A small aircraft servo needs a body that holds motor, potentiometer and gear shafts in line. x runs from its middle toward the lead, z up from the servo's underside.

- Spans z = 7.2 (bottom cover) to 18.6 (top case, inside 26.2 x 11.3 mm, posts of radius 1.4 round the screws); pocket 28.5 x 13.5 mm.
- Motor: x = −5.7, 12 mm across, 10 over flats that face ±y, front at 18.2, nose 4 x 0.7.
- Potentiometer: x = 7.5, 9.6 x 4.5 mm, top at 17.6, peg 1.2 mm at x = 11.3; its 1.4 mm shaft loads the body with 38 N.
- Gear pin: x = 0.7, 1.2 mm, foot at 18.5.
- Gears rest at 19.4 (pin; 11.02 mm wheel) and 20.45 (shaft); gate marks begin 1.2 and 2.5 mm from their axes.
- Four 1.4 mm screws at (±12.5, ±5).
- Board top at 3.2, free at (9.9, ±5).
- Lead: three 1.2 mm cores abreast, leaving at z = 7.2.
- 100,000 a year.

Gear centres matter most, so one deck carries all three shaft seats. It is moulded in PBT-GF30, which is stiff and takes up little water.

The deck is 1 mm thick and steps up 0.6 mm over the motor. The pin is pressed into a 1.19 mm hole. The output shaft runs in a 1.42 mm bore, 2.85 mm long with its 0.3 mm lead-in: 38/(1.4 x 2.55) = 11 MPa. The collar (2.3 mm) and boss (4.4 mm) under the gears stay inside the gate marks.

Below, ribs grip the motor by 0.03 mm a side and guide the potentiometer with 0.05 mm. Two fingers reach down to the board. Left square, the inner corners of their pads would come within 4.79 mm of the potentiometer's axis and bite 0.01 mm into its 4.8 mm radius, so the pads are cut back over their full height to the ribs' 9.7 mm circle. A 1 mm high rim centres the top case with 0.01 mm a side and is cut down to 0.6 mm beside the first wheel. Three laps, 0.7 mm deep, centre the bottom cover. The lead's notch is 1.0 mm high, so it squeezes the cores by 0.2 mm.

CAD program (CadQuery, mm):

```python
"""Middle case."""

import cadquery as cq
import math

LENGTH = 28.2
WIDTH = 13.3
CORNER_R = 0.6
WALL = 1.0
DRAFT = 0.5
LOWER_SEAM, UPPER_SEAM = 7.2, 18.6
LEAD_IN = 0.3
FINE_LEAD_IN = 0.15
INNER_R = 0.3
DECK_BOSS_D, COLLAR_D, REST_D = 3.2, 2.3, 4.4  # the pin's boss, and what the first and the second gear rest on, inside their gates
PILOT_H, PILOT_T, PILOT_GAP, PILOT_PLAY = 1, 0.9, 7.4, 0.01  # the rim that centres the top case, lower beside the first gear
FINGER_X, FINGER_Y, FINGER_L, FINGER_W = 9.9, 5, 1.1, 0.9  # two fingers of the middle case hold the board down
LAP_T, LAP_H, LAP_LONG, LAP_SHORT = 0.5, 0.7, 6, 3  # the laps that centre the bottom cover
RIB_T, RIB_GRIP_H, RIB_GUIDE_H, RIB_GRIP, RIB_PITCH = 1, 2.8, 3.5, 0.03, 4  # the ribs that grip the motor and guide the potentiometer
DECK_UNDER = UPPER_SEAM - WALL
MOTOR_RAISE, MOTOR_SEAT_R = 0.6, 0.5  # the deck steps up over the motor
MOTOR_FACE = DECK_UNDER + MOTOR_RAISE
SCREW_X, SCREW_Y = 12.5, 5
CLEAR_D = 1.5
POST_R, TOP_POST_R = 1.8, 1.4
OUTPUT_X = 7.5
CENTRES, MOTOR_CENTRES = 6.8, 6.4  # from the gear pin to the output, and to the motor
PIN_X = OUTPUT_X - CENTRES
MOTOR_X = PIN_X - MOTOR_CENTRES
PIN_D = 1.2
PIN_FOOT = 18.5
PIN_GRIP = 0.01
RUN_PLAY = 0.02  # of a plastic bore on its ground steel shaft
STAGE_FACES = [0.8, 1.3, 2.3, 4.8]
FIRST_WHEEL_TIP_D = 11.02
GEAR_GAP, END_PLAY = 0.25, 0.15
FIRST_Z = 19.4
WHEEL_Z = [FIRST_Z + sum(face + GEAR_GAP for face in STAGE_FACES[:k]) for k in range(4)]  # the undersides of the four wheels
MOTOR_D, MOTOR_FLATS, MOTOR_L = 12, 10, 15
NOSE_D = 4
POT_D = 9.6
POT_PLAY = 0.1
POT_SHAFT_D = 1.4
PEG_D, PEG_X = 1.2, 3.8
BOARD_TOP = MOTOR_FACE - MOTOR_L
CORE_WIRE_D = 1.2
NOTCH_H = 1  # squeezes the lead's insulation, as its strain relief
SCREWS = [(sx * SCREW_X, sy * SCREW_Y) for sx in (1, -1) for sy in (1, -1)]


def level(z):
    return cq.Workplane("XY", origin=(0, 0, z))


def lean(z):
    """How far the draft has drawn the case's skin in at height z."""
    return abs(z - UPPER_SEAM) * math.tan(math.radians(DRAFT))


def edges_at(body, z):
    return body.edges().filter(lambda edge: all(abs(p.z - z) < 1e-3 for p in edge.positions([0, 0.5, 1])))


def room_outline(z, post_r, inset=0.0):
    """The inside of the case at a seam, with a screw post in each corner."""
    return (
        cq.Sketch()
        .rect(LENGTH - 2 * (lean(z) + WALL + inset), WIDTH - 2 * (lean(z) + WALL + inset))
        .push(SCREWS)
        .circle(post_r + inset, mode="s")
        .reset()
    )


def laps():
    """Three laps on the inner half of the wall at the lower seam; the lead's end has none."""
    x, y = (size / 2 - lean(LOWER_SEAM) - WALL + LAP_T / 2 for size in (LENGTH, WIDTH))
    long_laps = level(LOWER_SEAM).pushPoints([(0, y), (0, -y)]).rect(LAP_LONG, LAP_T).extrude(-LAP_H)
    return long_laps.union(level(LOWER_SEAM).moveTo(-x, 0).rect(LAP_T, LAP_SHORT).extrude(-LAP_H))


def motor_room(z, height, taper=0):
    """The room for the motor's can, tight by the ribs' grip."""
    flats = level(z).moveTo(MOTOR_X, 0).rect(2 * MOTOR_D, MOTOR_FLATS - 2 * RIB_GRIP).extrude(height, taper=taper)
    return level(z).moveTo(MOTOR_X, 0).circle(MOTOR_D / 2 - RIB_GRIP).extrude(height, taper=taper).intersect(flats)


def ribs(z, height, taper=0):
    """Bulkhead, and ribs that grip the motor's can and guide the potentiometer, from z down."""
    side, end = WIDTH / 2 - WALL / 2, LENGTH / 2 - WALL / 2
    bulkhead = MOTOR_X + MOTOR_D / 2 - RIB_GRIP
    across = [(MOTOR_X - RIB_PITCH / 2, 0), (MOTOR_X + RIB_PITCH / 2, 0), (OUTPUT_X, 0)]
    return (
        level(z).rect(2 * end, RIB_T).extrude(-height, taper=taper)
        .union(level(z).moveTo(bulkhead + WALL / 2, 0).rect(WALL, 2 * side).extrude(-height, taper=taper))
        .union(level(z).pushPoints(across).rect(RIB_T, 2 * side).extrude(-height, taper=taper))
        .cut(motor_room(z, -height, -taper))
        .cut(level(z).moveTo(OUTPUT_X, 0).circle((POT_D + POT_PLAY) / 2).extrude(-height, taper=-taper))
    )


skin = cq.Sketch().rect(LENGTH, WIDTH).vertices().fillet(CORNER_R).reset()
case = level(UPPER_SEAM).placeSketch(skin).extrude(LOWER_SEAM - UPPER_SEAM, taper=DRAFT)
case = case.cut(
    level(LOWER_SEAM).placeSketch(room_outline(LOWER_SEAM, POST_R)).extrude(DECK_UNDER - LOWER_SEAM, taper=DRAFT)
)
case = edges_at(case, DECK_UNDER).fillet(INNER_R)
case = case.union(laps())

# Pilot rim
rim = (
    level(UPPER_SEAM)
    .placeSketch(room_outline(UPPER_SEAM, TOP_POST_R, PILOT_PLAY))
    .extrude(PILOT_H)
    .faces(">Z")
    .edges()
    .chamfer(LEAD_IN)
    .cut(level(UPPER_SEAM).placeSketch(room_outline(UPPER_SEAM, TOP_POST_R, PILOT_PLAY + PILOT_T)).extrude(PILOT_H))
    .cut(level(UPPER_SEAM + MOTOR_RAISE).moveTo(PIN_X, 0).rect(PILOT_GAP, WIDTH).extrude(PILOT_H))
)
case = case.union(rim)

# The deck's step over the motor
step = (
    level(UPPER_SEAM)
    .moveTo(MOTOR_X, 0)
    .rect(MOTOR_D + 2 * WALL, MOTOR_FLATS)
    .extrude(MOTOR_RAISE)
    .intersect(level(UPPER_SEAM).placeSketch(room_outline(UPPER_SEAM, TOP_POST_R, PILOT_T / 2)).extrude(MOTOR_RAISE))
)
case = case.union(step)

# The pin's boss, with a collar under the first gear
case = case.union(level(UPPER_SEAM).moveTo(PIN_X, 0).circle(DECK_BOSS_D / 2).extrude(MOTOR_RAISE))
case = case.union(level(UPPER_SEAM).moveTo(PIN_X, 0).circle(COLLAR_D / 2).extrude(WHEEL_Z[0] - UPPER_SEAM))

# The output's lower bearing: its bore takes the shaft's side load, and its top, through the second gear, a push on the spline
bearing_h = WHEEL_Z[1] - UPPER_SEAM
bearing = (
    level(UPPER_SEAM)
    .moveTo(OUTPUT_X, 0)
    .circle(REST_D / 2)
    .extrude(bearing_h)
    .cut(level(UPPER_SEAM).moveTo(PIN_X, 0).circle(FIRST_WHEEL_TIP_D / 2 + END_PLAY).extrude(bearing_h))
)
case = case.union(bearing)

# Bulkhead, and ribs that grip the motor's can and guide the potentiometer
case = case.union(ribs(DECK_UNDER, RIB_GRIP_H))
case = case.union(ribs(DECK_UNDER - RIB_GRIP_H, RIB_GUIDE_H, 2 * DRAFT))

# The fingers that hold the board down, each on a pad that joins it to wall and post, and is cut back to the ribs' circle round the potentiometer
pad_x, pad_y = FINGER_X + FINGER_L / 2, FINGER_Y + FINGER_W / 2
pads = (
    level(DECK_UNDER)
    .pushPoints([(pad_x, pad_y), (pad_x, -pad_y)])
    .rect(2 * FINGER_L + 2 * lean(LOWER_SEAM), 2 * FINGER_W + 2 * lean(LOWER_SEAM))
    .extrude(LOWER_SEAM - DECK_UNDER, taper=DRAFT)
    .cut(level(DECK_UNDER).moveTo(OUTPUT_X, 0).circle((POT_D + POT_PLAY) / 2).extrude(LOWER_SEAM - DECK_UNDER))
)
case = case.union(pads)
fingers = (
    level(LOWER_SEAM)
    .pushPoints([(FINGER_X, FINGER_Y), (FINGER_X, -FINGER_Y)])
    .rect(FINGER_L, FINGER_W)
    .extrude(BOARD_TOP - LOWER_SEAM, taper=DRAFT)
)
case = case.union(fingers)

# The motor's seat, and the holes in the deck
case = case.cut(motor_room(DECK_UNDER, MOTOR_RAISE))
case = edges_at(case, MOTOR_FACE).fillet(MOTOR_SEAT_R)
for x, z, d in (
    (MOTOR_X, MOTOR_FACE, NOSE_D),
    (OUTPUT_X, DECK_UNDER, POT_SHAFT_D + RUN_PLAY),
    (OUTPUT_X + PEG_X, DECK_UNDER, PEG_D + POT_PLAY),
):
    case = case.cut(level(z).moveTo(x, 0).circle(d / 2).extrude(WHEEL_Z[1] - z))
    case = case.cut(cq.Workplane(obj=cq.Solid.makeCone(d / 2 + LEAD_IN, d / 2, LEAD_IN, cq.Vector(x, 0, z))))
case = case.cut(level(PIN_FOOT).moveTo(PIN_X, 0).circle((PIN_D - PIN_GRIP) / 2).extrude(FIRST_Z - PIN_FOOT))
pin_lead_in = cq.Solid.makeCone(
    PIN_D / 2 - FINE_LEAD_IN / 3,
    PIN_D / 2 + 2 * FINE_LEAD_IN / 3,
    FINE_LEAD_IN,
    cq.Vector(PIN_X, 0, FIRST_Z - FINE_LEAD_IN),
)
case = case.cut(cq.Workplane(obj=pin_lead_in))
for x, y in SCREWS:
    screw_hole = cq.Solid.makeCone(
        CLEAR_D / 2 + lean(LOWER_SEAM), CLEAR_D / 2, UPPER_SEAM - LOWER_SEAM, cq.Vector(x, y, LOWER_SEAM)
    )
    case = case.cut(cq.Workplane(obj=screw_hole))

# The notch that pinches the lead against the bottom cover
case = case.cut(level(LOWER_SEAM).moveTo(LENGTH / 2, 0).rect(4 * WALL, 3 * CORE_WIRE_D).extrude(NOTCH_H))

result = case
```
